The floor plate of a mobile robot ties two bulkheads together and carries both sprung drive wheels. Origin: robot's middle, on the plate's upper face, 36 mm above the ground. Keep 25 mm of ground clearance.

- Bulkhead feet: 8 mm thick, at y ±124 to ±132, x to ±235.
- Wheels: 150 mm diameter, x ±190 to ±230, axle at y 0, 39 mm above the plate, moving 5 mm up or down.
- Wheel carriers dip through the plate from x ±162 outward, within y ±40.
- Pivot blocks: feet x ±124 to ±169, y −122 to −78; each pulls up 150 N.
- Spring posts at x ±178, y 66; each pulls up 210 N.
- Floor camera at the origin, 24 mm lens, fixing holes at y ±22.

The wheels must stay square to the bulkheads. 600 a year, indoor use.

All the neighbours stand on one plane, so a flat plate does the job: 5 mm 6061, laser-cut, with the small and sunk holes made in a drill jig, and the dowel holes reamed through plate and bulkheads at once. It measures 464 x 274 mm and leaves 31 mm under it.

Stepped bays open at each side: ±78 mm long for the tyre, and ±44 mm long further in for the wheel carrier.

A spring post bends the strip beside it with about 11 Nm. With the screw hole taken out, 71 mm of width remains, and 11,000/(71 × 5²/6) gives 37 MPa. So there is room for two windows of 212 x 68 mm, which save 0.39 kg.

Every screw enters from below and is countersunk, so nothing hangs under the plate. Two dowels in each bulkhead foot keep the wheels square.

The model, in CadQuery:

```python
"""Base plate. Heights count from the ground: the brief's origin, on the upper face, lies at z = 36."""

import cadquery as cq

PLATE = 8
DOWEL_D = 3
BASE_Z, BASE_TOP, BASE_HALF = 31, 36, 232
BULKHEAD_Y = 124
WHEEL_X = (190, 230)
ROCKER_X = (170, 186)
PIVOT = (-100, 49)
PIVOT_BLOCK_X = (124, 169)
TAIL_Y = 66
CLEARANCE = {3: 3.4, 4: 4.5, 5: 5.5, 6: 6.6}


def pair(*values):
    return [side * value for value in values for side in (-1, 1)]


BULKHEAD_MID = BULKHEAD_Y + PLATE / 2
COLUMNS = pair(45, 195)
BASE_SCREWS = [(x, y) for x in COLUMNS for y in pair(BULKHEAD_MID)]
BASE_DOWELS = [(x, y) for x in pair(210) for y in pair(BULKHEAD_MID)]
PIVOT_SCREWS = [(x, y) for x in pair(PIVOT_BLOCK_X[0] + 10, PIVOT_BLOCK_X[1] - 10) for y in (PIVOT[0] - 16, PIVOT[0] + 16)]
POST_FOOT_SCREWS = [(x, TAIL_Y) for x in pair(sum(ROCKER_X) / 2)]  # right and left
CAMERA_SCREWS = [(0, y) for y in pair(22)]


def both_sides(corners):
    return [*corners, *((-x, y) for x, y in reversed(corners))]


edge = BULKHEAD_MID + PLATE + 1
wheel_bay = [(BASE_HALF, -78), (WHEEL_X[0] - 2, -78), (WHEEL_X[0] - 2, -44), (160, -44), (160, 44), (WHEEL_X[0] - 2, 44), (WHEEL_X[0] - 2, 78), (BASE_HALF, 78)]
floor = cq.Workplane("XY", origin=(0, 0, BASE_Z))

windows = (
    floor.pushPoints([(0, y) for y in pair(76)])
    .rect(212, 68)
    .extrude(BASE_TOP - BASE_Z)
    .edges("|Z")
    .fillet(14)
)

part = (
    floor.polyline(both_sides([(BASE_HALF, -edge), *wheel_bay, (BASE_HALF, edge)]))
    .close()
    .extrude(BASE_TOP - BASE_Z)
    .edges("|Z")
    .edges("not (<X or >X)")
    .fillet(5)
    .edges("|Z and (<X or >X)")
    .fillet(3)
    .cut(windows)
    .pushPoints([(0, 0)])
    .circle(28 / 2)  # the floor camera looks through
    .cutThruAll()
    .pushPoints(BASE_DOWELS)
    .circle(DOWEL_D / 2)
    .cutThruAll()
)

# Clearance holes, countersunk from below; the screws lie evenly about x = 0
underside = cq.Workplane(cq.Plane(origin=(0, 0, BASE_Z), xDir=(-1, 0, 0), normal=(0, 0, -1)))
for d, points in ((4, BASE_SCREWS), (6, PIVOT_SCREWS), (5, POST_FOOT_SCREWS), (3, CAMERA_SCREWS)):
    head = 1.12 * d + 0.05
    part = part.copyWorkplane(underside).pushPoints(points).cskHole(CLEARANCE[d], 2 * head, 90)

result = part
```
